- Screw of a hand-tightened thumbscrew that clamps a laboratory stand rod.
- Datum: the foot of its plastic knob, z = 0, z towards the user.
- It runs in an M6 × 1 thread in an aluminium frame, 8.5 mm long. The knob's foot can come down to the thread's front end.
- Rods of 8 to 17 mm lie behind the frame. The nearest face of the thinnest is 22.4 mm from the thread's front end.
- The knob is moulded round the shank's upper end. Its neck is 13 mm across and the floor of its dished top is at z 11; the plastic should be at least 2 mm thick all round.
- A strong hand gives 1 N m, and so about 1,400 N of thrust.
- Splashes and ethanol wipes.
- 30,000 a year.

Reaching an 8 mm rod takes 22.4 mm below the knob. I make it 23.5 mm, so the tip still has 1.1 mm in hand when the knob meets the frame. The tip has a 0.5 mm chamfer that starts the thread and leaves a 5 mm flat to push on the rod.

At 1,400 N the M6 thread's stress area, about 20 mm², carries 70 MPa, so plain C10C steel is enough. Cold heading makes the shank from wire with hardly any waste, and the thread is rolled. Nickel plating takes the splashes.

The upper end is an 8 mm head, 3.5 mm high, from z 5 to 8.5. It leaves 2.5 mm of plastic round it and above it, and its underside keeps the knob from pulling off. A knurl rolled on its rim, which the program doesn't draw, passes the torque.

The part in build123d (millimetres):

```python
"""Shank."""

from build123d import *

SCREW_D = 6
SCREW_PITCH = 1
SHANK_L, HEAD_Z, HEAD_D, HEAD_H = 23.5, 5, 8, 3.5

with BuildPart() as shank:
    with BuildSketch(Plane.XZ) as half:
        r, point, top = SCREW_D / 2, SCREW_PITCH / 2, HEAD_Z + HEAD_H
        Polygon((0, -SHANK_L), (r - point, -SHANK_L), (r, point - SHANK_L), (r, HEAD_Z), (HEAD_D / 2, HEAD_Z),
                (HEAD_D / 2, top), (0, top), align=None)
        fillet(half.vertices().group_by(Axis.X)[-1], 0.4)
    revolve(axis=Axis.Z)

result = shank.part
```
